Two folded steel levers of a hand punch cross at one joint, and this part is the joint's pin.

The outer lever measures 15.4 mm over its two 1.5 mm walls, with a 6 mm hole in the near wall and a 5 mm hole in the far one. The inner lever, 12 mm over its walls, sits between them and turns on the pin through 6 mm holes. A spring coil with 6.9 mm inside diameter surrounds the pin in the middle. On the near side a latch plate sweeps to 7.7 mm from the pin's axis.

The pin carries 1,000 N across its axis at the hardest cut. The levers must swing freely through 13° from the first day, with no adjustment at the bench, and the joint must never come apart. We build 200,000 tools a year.

A plain rivet would squeeze the outer walls together as its tail is set, and the joint would bind. I give this one a shoulder. The 5.9 mm shank is 13.9 mm long under the head and ends against the inside of the far wall. Only the 4.9 mm tenon passes through, so setting the tail clamps that one wall and the play stays as made.

The load is shared by two sections. At the tenon, 500 N on 18.9 mm² is 27 MPa, so strength doesn't decide the diameter. The shank also clears the coil by 0.5 mm all round.

I cold-head it from C10C, which is ductile enough for both the head and the tail. The domed head is 12.5 mm across, 2.1 times the shank, and stays 1.4 mm inside the latch's sweep. The tail is 8 mm across. The rivet is tumbled and blackened before it is fitted.

The part in CadQuery (millimetres):

```python
"""Pivot rivet."""

import cadquery as cq

SHEET = 1.5
WIDTH, SIDE_PLAY = 12, 0.2
JOINT_WIDTH = WIDTH + 2 * (SIDE_PLAY + SHEET)
PIVOT_HOLE, TENON_HOLE = 6, 5  # the rivet's shoulder bears inside the far wall
FIT = 0.1  # comes off the shank and the tenon
PIVOT_HEAD = (12.5, 3.5, 0.3)
PIVOT_TAIL = (8, 2, 0.3)


def ball(head):
    """Radius of the sphere that domes a rivet head."""
    radius, height = head[0] / 2, head[1] - head[2]
    return (radius ** 2 + height ** 2) / (2 * height)


head = PIVOT_HEAD
shank = PIVOT_HOLE - FIT
grip = JOINT_WIDTH - SHEET
tenon = TENON_HOLE - FIT
tail = PIVOT_TAIL

result = (
    cq.Workplane("XZ")
    .moveTo(0, -JOINT_WIDTH - tail[1])
    .radiusArc((tail[0] / 2, -JOINT_WIDTH - tail[2]), -ball(tail))
    .lineTo(tail[0] / 2, -JOINT_WIDTH)
    .lineTo(tenon / 2, -JOINT_WIDTH)
    .lineTo(tenon / 2, -grip)
    .lineTo(shank / 2, -grip)
    .lineTo(shank / 2, 0)
    .lineTo(head[0] / 2, 0)
    .lineTo(head[0] / 2, head[2])
    .radiusArc((0, head[1]), -ball(head))
    .close()
    .revolve(360, (0, 0, 0), (0, 1, 0))
)
```
